Where an encoder lead leaves a motor's cover, a small outlet block is screwed over the opening. Design the seal between them. Datum: the opening's centre.

- Cover: painted as cast, not machined.
- Block: 21 x 13 mm. Hard stops near its short ends, 18.3 mm apart inside, hold it 1.15 mm off the cover.
- Opening: filled by a grommet whose flange, 9.2 mm across and 1 thick, lies on the cover.
- Screws: two M2.5 at x = ±7.5, in blind holes.
- Oil mist and water jets to IP55, up to about 100 °C.
- Needed: 20,000 a year.

Nitrile resists the oil, and a flat shape can be die cut from sheet with no mould.

A cast face is uneven, so the seal needs travel more than pressure. Sheet of 1.5 mm closes to 1.15, a squeeze of 0.35 mm or 23%. A 1.2 mm sheet would have only 0.05 mm to give.

The gasket is 18 x 13 mm, which leaves 0.15 mm to each stop. Its middle hole is 9.2 mm, so it lies round the grommet's flange and can't climb on it.

The screws stand outside the sealing line, in blind holes, so they need no seal of their own. I cut 3 mm slots for them, open to the sides, in place of closed holes with thin rims. Between slot and middle hole 1.4 mm of rubber is left, the narrowest part of the seal.

The part in CadQuery (millimetres):

```python
"""Encoder gasket."""

import cadquery as cq

BUSH_FLANGE = (9.2, 1)
RESIN_GAP = 0.3
SIGNAL_BLOCK = (21, 13)
SIGNAL_SCREW = 7.5
SIGNAL_STOP = 1.2
SIGNAL_GASKET = 1.5
SIGNAL_SPOTS = [(side * SIGNAL_SCREW, 0) for side in (-1, 1)]

gasket = (
    cq.Workplane("XY")
    .box(
        SIGNAL_BLOCK[0] - 2 * (SIGNAL_STOP + RESIN_GAP),
        SIGNAL_BLOCK[1],
        SIGNAL_GASKET,
        centered=(True, True, False),
    )
    .edges("|Z")
    .fillet(0.6)
    .faces(">Z")
    .workplane(origin=(0, 0, 0))
    .hole(BUSH_FLANGE[0])
    .pushPoints([(2 * x, 0) for x, _ in SIGNAL_SPOTS])
    .slot2D(2 * SIGNAL_SCREW + 3, 3)
    .cutThruAll()
)

result = gasket
```
